Housing of a 7 bar gripper: cylinder above, two sliding jaws below. 400 a year, -30 to 150 °C. Heights are from the bottom plate's underside, x and y from the piston axis.
- Jaws: steel, 34.9 mm square, along y, centred at 23.85, 68 N m each. Closed end faces, 145 mm apart, stand outside the housing.
- Plate: 64.8 x 142 x 6.35 mm; M6 screws at x ±24.5, y 0 and ±62; 5 mm dowels at (24.5, -51) and (-24.5, 51).
- Piston: 44.45 mm bore; underside travels from 69.2 to 50.37.
- Shaft: 12.66 mm; U-cup 17.46 x 2.4 mm.
- Cap, 84.7 to 90.7: 44.35 mm, top flange 45.9 x 1.6 mm; spiral ring, groove 47.6 x 1.42 mm.
- Tool plate above: M10 at x ±19.05, y ±38.1; 8 mm dowels at x 0, y ±38.1. Rear bracket: to suit.
- Air: top, front or back. Vacuum: front, to the jaws.
- Two 12 mm dovetail sensors.

The piston's seal, the shaft and the steel jaws all run on this piece, so I mill it from 7075-T6 bar and hard anodise it with PTFE. The coat is the running surface and saves a liner and bushes. I have the dowel holes and threads plugged before coating, so they stay bare and keep the size they are cut to: the coat would close the plate dowel's 5.02 mm hole to 4.99 mm and the 8 mm holes to 7.97 mm, and the pins would no longer slip in. One piece keeps bore, shaft hole and jaw channel free of a joint.

The channel is cut 35.03 mm wide, because the coat takes 0.03 mm and the housing shrinks more than the steel in the cold. Between its roof and the bore's floor stand 9 mm of metal. They hold the U-cup's groove, a 4.5 mm shaft land under it and the opening side's cross drilling.

The lip over the ring's groove is 1.96 mm thick and carries 1,086 / (3.14 x 47.6 x 1.96) = 3.7 MPa. The top air ports are M6, which leaves 3.2 mm to that groove. The M10 mounting screws get M14 x 1 holes for steel inserts. One plate dowel has a round hole and the other a slot pointing at it, so their distance is free.

CAD program (build123d, mm):

```python
"""Body."""

import math
from build123d import *

BORE = 44.45
JAW_STROKE = 12.7
WEDGE_ANGLE = 34  # from the piston's axis
PISTON_STROKE = JAW_STROKE / math.tan(math.radians(WEDGE_ANGLE))
ANODISE_GROWTH = 0.03  # of the hard coat, on a diameter or a width; dowel holes and threads are plugged before coating and keep their cut size
BORE_CUT = BORE + ANODISE_GROWTH
DRILL_POINT = 118
LEAD_ANGLE = 30  # of every edge that a seal passes
WIDTH = 64.8
HEIGHT = 93.9
LENGTH = 142
BLOCK_LENGTH = 98.5  # the cylinder block on top of the jaw housing
PLATE_T = 6.35
END_TOP = 63  # top of the lower end faces
FACET = 5.2  # at 45 degrees, between end face and shoulder
SHOULDER_ANGLE = 15
BLEND_R = 8
SIDE_CHAMFER = 2.7
FOOT_CHAMFER = 0.8
SHOULDER_TOP = END_TOP + FACET + (LENGTH / 2 - FACET - BLOCK_LENGTH / 2) * math.tan(math.radians(SHOULDER_ANGLE))
CHANNEL = 35  # square
CHANNEL_CUT = CHANNEL + ANODISE_GROWTH  # its width before the coat; the steel jaws keep side play when the body shrinks in the cold
CHANNEL_LEAD = 0.5  # for the jaws, on both edges that the plate covers
CHANNEL_TOP = PLATE_T + CHANNEL
SENSOR_Y = 7.3
SENSOR_W = 13  # at the floor
SENSOR_DEPTH = 2.2
SENSOR_ANGLE = 60
MOUTH_D = 46
MOUTH_CHAMFER = 0.3
BORE_LEAD = 0.3
CAP_SET_IN = 3.2
CAP_TOP = HEIGHT - CAP_SET_IN
RING_T = 1.24
RING_GROOVE_D, RING_GROOVE_W = 47.6, 1.42
RING_GROOVE_Z = CAP_TOP + RING_T - RING_GROOVE_W
CAP_T = 6
CAP_RECESS_DEPTH = 2.5
CAP_FLANGE_T = 1.6
CAP_FLOAT = 0.3  # the cap sinks this far onto its seat while the ring is wound in
CAP_SEAT_Z = CAP_TOP - CAP_FLANGE_T - CAP_FLOAT
CAP_Z = CAP_TOP - CAP_T
STOP_H = 0.5
LAND = 1
WEAR_GROOVE_W = 2
SEAL_GROOVE_W = 3.5
WEAR_GROOVES = (STOP_H + LAND, STOP_H + 3 * LAND + WEAR_GROOVE_W + SEAL_GROOVE_W)
MAGNET_SEAT = WEAR_GROOVES[1] + WEAR_GROOVE_W + LAND
MAGNET_T = 3
CLIP_GROOVE_W = 1.3
CLIP_GROOVE = MAGNET_SEAT + MAGNET_T
HUB_COLLAR = 1.7
PISTON_H = CLIP_GROOVE + CLIP_GROOVE_W + HUB_COLLAR
PISTON_Z = CAP_Z + CAP_RECESS_DEPTH - PISTON_H
FLOOR_Z = PISTON_Z - PISTON_STROKE
SHAFT_HOLE = 12.8
SHAFT_HOLE_CHAMFER = 0.5
CUP_D = 17.46
CUP_GROOVE_W, CUP_LIP = 2.8, 1.2  # the wall under the groove is the shaft's bearing
CUP_Z = FLOOR_Z - CUP_LIP - CUP_GROOVE_W
M6 = (6, 1, 5, 6.6)
M14_FINE = (14, 1, 13, 15.2)
NPT = (10.24, 0.941, 8.7, 10.8)  # 1/8-27 NPT, its taper left off
REAM_STOCK, REAM_RUNOUT, REAM_CHAMFER = 0.2, 1.5, 0.3
MOUNT_SHORT, MOUNT_LONG = 38.1, 76.2
MOUNT_DOWEL = 8
MOUNT_DOWEL_DEPTH = 9
INSERT_TAP_DEPTH, INSERT_DRILL_DEPTH = 12.1, 18
THROUGH_D, THROUGH_CBORE_D, THROUGH_CBORE_DEPTH = 9, 14, 9  # for M8 cap screws from the front
MOUNT_YS = (-MOUNT_LONG / 2, MOUNT_LONG / 2)
TOP_INSERTS = [(i * MOUNT_SHORT / 2, y) for i in (-1, 1) for y in MOUNT_YS]
TOP_DOWELS = [(0, y) for y in MOUNT_YS]
BACK_UPPER_Z, BACK_LOWER_Z, BACK_DOWEL_Z = 62, 52, 47  # all holes of the back lie in solid metal above the jaw channel
BACK_LOWER_PITCH = MOUNT_LONG + MOUNT_SHORT
THROUGH_HOLES = [(y, BACK_UPPER_Z) for y in MOUNT_YS]
BACK_INSERTS = [(i * BACK_LOWER_PITCH / 2, BACK_LOWER_Z) for i in (-1, 1)] + THROUGH_HOLES
BACK_DOWELS = [(y, BACK_DOWEL_Z) for y in MOUNT_YS]
PORT_OFFSET = 21.2
PORT_TAP_DEPTH, PORT_DRILL_DEPTH = 12.1, 13.6  # a standard taper tap cuts to gauge with its tip this deep, ASME B1.20.1
TOP_PORT, TOP_PORT_TAP_DEPTH = M6, 8  # a parallel thread, sealed on the top face: it leaves a full wall to the ring's groove and does not wedge it
SIDE_PORT_Z = 47.8
CROSS_D, DROP_D = 4, 4.8  # drillings from front to back, and from each top port down into its back port
CROSS_OFFSET = 1.8  # the opening drilling passes under the bore; the closing one breaks into its floor, under the lower wear ring
DROP_DEPTH = HEIGHT - SIDE_PORT_Z - DROP_D / 2
RELIEF_D, RELIEF_W, RELIEF_Z = 45.5, 3, 82.4  # under the cap; it lets the piston's O-ring pass the window uncut
WINDOW_D, WINDOW_OFFSET = 32, 10  # a crescent cut from the relief to the axis of the opening port on top, under its thread
SIDE_PORTS = [(i * PORT_OFFSET, SIDE_PORT_Z) for i in (-1, 1)]  # y and z, in front and back
CROSS_HOLES = [(i * PORT_OFFSET, SIDE_PORT_Z + i * CROSS_OFFSET) for i in (-1, 1)]
TOP_PORTS = [(-PORT_OFFSET, y) for y, z in SIDE_PORTS]
PURGE_PORT = (47, 27.5)  # y and z, in the front; it opens into the jaw channel
PLATE_SCREW_X, PLATE_SCREW_Y, PLATE_DOWEL_Y = 24.5, 62, 51
PLATE_SCREWS = [(i * PLATE_SCREW_X, k * PLATE_SCREW_Y) for i in (-1, 1) for k in (-1, 0, 1)]
PLATE_DOWELS = [(i * PLATE_SCREW_X, -i * PLATE_DOWEL_Y) for i in (-1, 1)]
PLATE_DOWEL_HOLE, PLATE_DOWEL_DEPTH = 5.02, 7  # slip fit in the body
DOWEL_SLOT_L, DOWEL_SLOT_W = 6, 5.05  # the second dowel stands in a slot that points at the first, so that their distance is free
DOWEL_SLOT_ANGLE = -math.degrees(math.atan2(PLATE_DOWEL_Y, PLATE_SCREW_X))
PLATE_TAP_DEPTH, PLATE_DRILL_DEPTH = 12, 15
UP = (Align.CENTER, Align.CENTER, Align.MIN)
DOWN = (Align.CENTER, Align.CENTER, Align.MAX)


def point_length(d):
    """Length of a twist drill's point."""
    return d / 2 / math.tan(math.radians(DRILL_POINT / 2))


def on_top(spots):
    return [Location((x, y, HEIGHT)) for x, y in spots]


def on_underside(spots):
    return [Location((x, y, PLATE_T), (180, 0, 0)) for x, y in spots]


def on_front(spots):
    return [Location((WIDTH / 2, y, z), (0, 90, 0)) for y, z in spots]


def on_back(spots):
    return [Location((-WIDTH / 2, y, z), (0, -90, 0)) for y, z in spots]


def blind_hole(d, depth):
    """A drilled hole with its point, at the current locations."""
    Hole(d / 2, depth)
    with Locations((0, 0, -depth)):
        Cone(0, d / 2, point_length(d), align=DOWN, mode=Mode.SUBTRACT)


def tapped_hole(thread, tap_depth, drill_depth, flat_floor=False):
    major, _, drill, countersink = thread
    CounterSinkHole(major / 2, countersink / 2, tap_depth, counter_sink_angle=90)
    if flat_floor:
        Hole(drill / 2, drill_depth)
    else:
        blind_hole(drill, drill_depth)


def dowel_hole(d, depth):
    CounterSinkHole(d / 2, d / 2 + REAM_CHAMFER, depth, counter_sink_angle=90)
    blind_hole(round(d - REAM_STOCK, 1), depth + REAM_RUNOUT)


def body_outline():
    """Half of the body seen from the front, as y and z, from the plate up to the top."""
    return [(LENGTH / 2, PLATE_T), (LENGTH / 2, END_TOP), (LENGTH / 2 - FACET, END_TOP + FACET), (BLOCK_LENGTH / 2, SHOULDER_TOP), (BLOCK_LENGTH / 2, HEIGHT)]


half = body_outline()
with BuildPart() as body:
    with BuildSketch(Plane.YZ) as outline:
        Polygon(*half, *[(-y, z) for y, z in reversed(half)], align=None)
        fillet(outline.vertices().filter_by_position(Axis.Y, SHOULDER_TOP - 0.1, SHOULDER_TOP + 0.1), BLEND_R)
    extrude(amount=WIDTH / 2, both=True)
    side_edges = body.edges().filter_by(lambda edge: abs(edge.center().X) > WIDTH / 2 - 0.1)
    chamfer(side_edges.filter_by_position(Axis.Z, END_TOP, HEIGHT - 1), SIDE_CHAMFER)
    chamfer(body.edges().filter_by(Axis.Y).group_by(Axis.Z)[0], FOOT_CHAMFER)

    # Jaw channel
    with Locations((0, 0, PLATE_T)):
        Box(CHANNEL_CUT, LENGTH, CHANNEL, align=UP, mode=Mode.SUBTRACT)
    chamfer(body.edges(Select.LAST).filter_by(Axis.Y).group_by(Axis.Z)[0], CHANNEL_LEAD)

    # Cylinder, with the cap's seat and the ring's groove, and the shaft hole with the U-cup's groove
    with Locations((0, 0, HEIGHT)):
        CounterSinkHole(MOUTH_D / 2, MOUTH_D / 2 + MOUTH_CHAMFER, HEIGHT - CAP_SEAT_Z, counter_sink_angle=90)
    with Locations((0, 0, CAP_SEAT_Z)):
        CounterSinkHole(BORE_CUT / 2, BORE_CUT / 2 + BORE_LEAD, CAP_SEAT_Z - FLOOR_Z, counter_sink_angle=2 * LEAD_ANGLE)
    with Locations((0, 0, RING_GROOVE_Z)):
        Cylinder(RING_GROOVE_D / 2, RING_GROOVE_W, align=UP, mode=Mode.SUBTRACT)
    ramp = (RELIEF_D - BORE_CUT) / 2 / math.tan(math.radians(LEAD_ANGLE))
    with BuildSketch(Plane.XZ):
        with Locations((0, RELIEF_Z)):
            flank = [(0, RELIEF_W / 2 + ramp), (BORE_CUT / 2, RELIEF_W / 2 + ramp), (RELIEF_D / 2, RELIEF_W / 2)]
            Polygon(*[(r, -z) for r, z in flank], *reversed(flank), align=None)
    revolve(axis=Axis.Z, mode=Mode.SUBTRACT)
    with Locations(Location((0, 0, CHANNEL_TOP), (180, 0, 0))):
        CounterSinkHole(SHAFT_HOLE / 2, SHAFT_HOLE / 2 + SHAFT_HOLE_CHAMFER, FLOOR_Z - CHANNEL_TOP, counter_sink_angle=90)
    with Locations((0, 0, CUP_Z)):
        Cylinder(CUP_D / 2, CUP_GROOVE_W, align=UP, mode=Mode.SUBTRACT)

    # Sensor slots
    undercut = SENSOR_DEPTH / math.tan(math.radians(SENSOR_ANGLE))
    with BuildSketch(Plane.XY.offset(PLATE_T)):
        with Locations((WIDTH / 2, -SENSOR_Y), (WIDTH / 2, SENSOR_Y)):
            Polygon((0, SENSOR_W / 2 - undercut), (-SENSOR_DEPTH, SENSOR_W / 2), (-SENSOR_DEPTH, -SENSOR_W / 2), (0, undercut - SENSOR_W / 2), align=None)
    extrude(amount=HEIGHT, mode=Mode.SUBTRACT)

    # Mounting holes
    with Locations(*on_top(TOP_INSERTS), *on_back(BACK_INSERTS)):
        tapped_hole(M14_FINE, INSERT_TAP_DEPTH, INSERT_DRILL_DEPTH, flat_floor=True)
    with Locations(*on_top(TOP_DOWELS), *on_back(BACK_DOWELS)):
        dowel_hole(MOUNT_DOWEL, MOUNT_DOWEL_DEPTH)
    with Locations(*on_front(THROUGH_HOLES)):
        CounterBoreHole(THROUGH_D / 2, THROUGH_CBORE_D / 2, THROUGH_CBORE_DEPTH, WIDTH)

    # Ports and their drillings
    with Locations(*on_top(TOP_PORTS)):
        tapped_hole(TOP_PORT, TOP_PORT_TAP_DEPTH, PORT_DRILL_DEPTH)
    with Locations(*on_front(SIDE_PORTS), *on_back(SIDE_PORTS)):
        tapped_hole(NPT, PORT_TAP_DEPTH, PORT_DRILL_DEPTH, flat_floor=True)
    with Locations(*on_front(CROSS_HOLES)):
        Hole(CROSS_D / 2, WIDTH)
    with Locations(*on_top(TOP_PORTS)):
        Hole(DROP_D / 2, DROP_DEPTH)
    with Locations((-WINDOW_OFFSET, -WINDOW_OFFSET, RELIEF_Z)):
        Cylinder(WINDOW_D / 2, RELIEF_W, mode=Mode.SUBTRACT)
    with Locations(*on_front([PURGE_PORT])):
        tapped_hole(NPT, PORT_TAP_DEPTH, WIDTH / 2, flat_floor=True)

    # Holes for the plate
    with Locations(*on_underside(PLATE_SCREWS)):
        tapped_hole(M6, PLATE_TAP_DEPTH, PLATE_DRILL_DEPTH)
    with Locations(*on_underside(PLATE_DOWELS)):
        dowel_hole(PLATE_DOWEL_HOLE, PLATE_DOWEL_DEPTH)
    slot = Plane.XY.offset(PLATE_T).shift_origin((*PLATE_DOWELS[1], PLATE_T))
    with BuildSketch(slot):
        SlotOverall(DOWEL_SLOT_L, DOWEL_SLOT_W, rotation=DOWEL_SLOT_ANGLE)
    extrude(amount=PLATE_DOWEL_DEPTH, mode=Mode.SUBTRACT)
    with BuildSketch(slot):
        SlotOverall(DOWEL_SLOT_L + 2 * REAM_CHAMFER, DOWEL_SLOT_W + 2 * REAM_CHAMFER, rotation=DOWEL_SLOT_ANGLE)
    extrude(amount=REAM_CHAMFER, taper=45, mode=Mode.SUBTRACT)

result = body.part
```
